- The rotating bearing housing under a robot's camera head.
- Datum: underside of the head's aluminium gear case, z up, on the pan axis.
- Gear case: wall 10 thick, with a 36 mm bore.
- Bearings, 20 x 32 x 7, on a fixed spindle: from -15 to -8 and from 1 to 8.
- Shaft seal, 22 x 32 x 5: from -21 to -16.
- A second seal, in the fixed housing below, runs on the hub's outside at 44 mm diameter, from -13.5 to -6.5.
- Nothing may reach below -25.
- Load: 120 N sideways, 46 above the datum. Turns at up to 60 degrees/s without end.
- Rain and dust. 150 a year.

The bearings' middles are 16 apart, so the side push loads the upper one with 120 x 57.5 / 16 = 431 N. A 6804 takes over 2 kN standing, so the bearings are safe and the hub only has to hold them in line.

One straight bore of 31.98 seats both bearings and the lower seal. At the top a 2 mm lip, open to 28, stops the upper bearing.

Outside, the hub is 44 up to the case's underside, where its shoulder sets it square. A 35.94 spigot fills the case's wall and leaves 0.06 for adhesive. Bonding saves a flange and its screws.

I turn it from 6061 bar, with bore and outside in one chucking, so that the seal's track runs true with the bearings. At 60 degrees/s the seal rubs it at only 23 mm/s, but dust under the lip would score bare aluminium until it leaked. So I turn the track to 43.95 and have it hard-anodised 0.05 thick. Half of the layer grows outward, which brings the track back to 44, and it is then polished to Ra 0.4. Bore and spigot are masked, since the layer would spoil their fits.

The part in CadQuery (millimetres):

```python
"""Pan hub. z = 0 is the head's tilt axis, 46 above the underside of the gear case."""

import cadquery as cq

PRESS_FIT, SLIDE_FIT = 0.02, 0.03  # interference and play of reamed, bored and finish-turned seats
LEAD_IN = 0.5  # chamfer on spigots, bores and shaft ends
CASE_Z = (-46, 33)
CASE_WALL = 10
HEAD_BEARING = (20, 32, 7)
CUP_D = 36
PAN_HUB_D, PAN_HUB_LOW, PAN_BEARING_Z = 44, -67, (-61, -45)  # the 44 is the finished seal track: turned to 43.95, hard-anodised 0.05 thick and polished; bore and spigot masked


def section(*points):
    """Half the section of a round piece, as (diameter, z)."""
    return cq.Workplane("XZ").polyline([(d / 2, z) for d, z in points]).close()


seat, lip, top = HEAD_BEARING[1] - PRESS_FIT, PAN_BEARING_Z[1] + HEAD_BEARING[2], CASE_Z[0] + CASE_WALL
spigot = CUP_D - 2 * SLIDE_FIT
hub = section(
    (seat, PAN_HUB_LOW + LEAD_IN),
    (seat + 2 * LEAD_IN, PAN_HUB_LOW),
    (PAN_HUB_D - 2 * LEAD_IN, PAN_HUB_LOW),
    (PAN_HUB_D, PAN_HUB_LOW + LEAD_IN),
    (PAN_HUB_D, CASE_Z[0]),
    (spigot, CASE_Z[0]),
    (spigot, top - LEAD_IN),
    (spigot - 2 * LEAD_IN, top),
    (HEAD_BEARING[1] - 4, top),
    (HEAD_BEARING[1] - 4, lip),
    (seat, lip),
).revolve(360, (0, 0, 0), (0, 1, 0))

result = hub
```
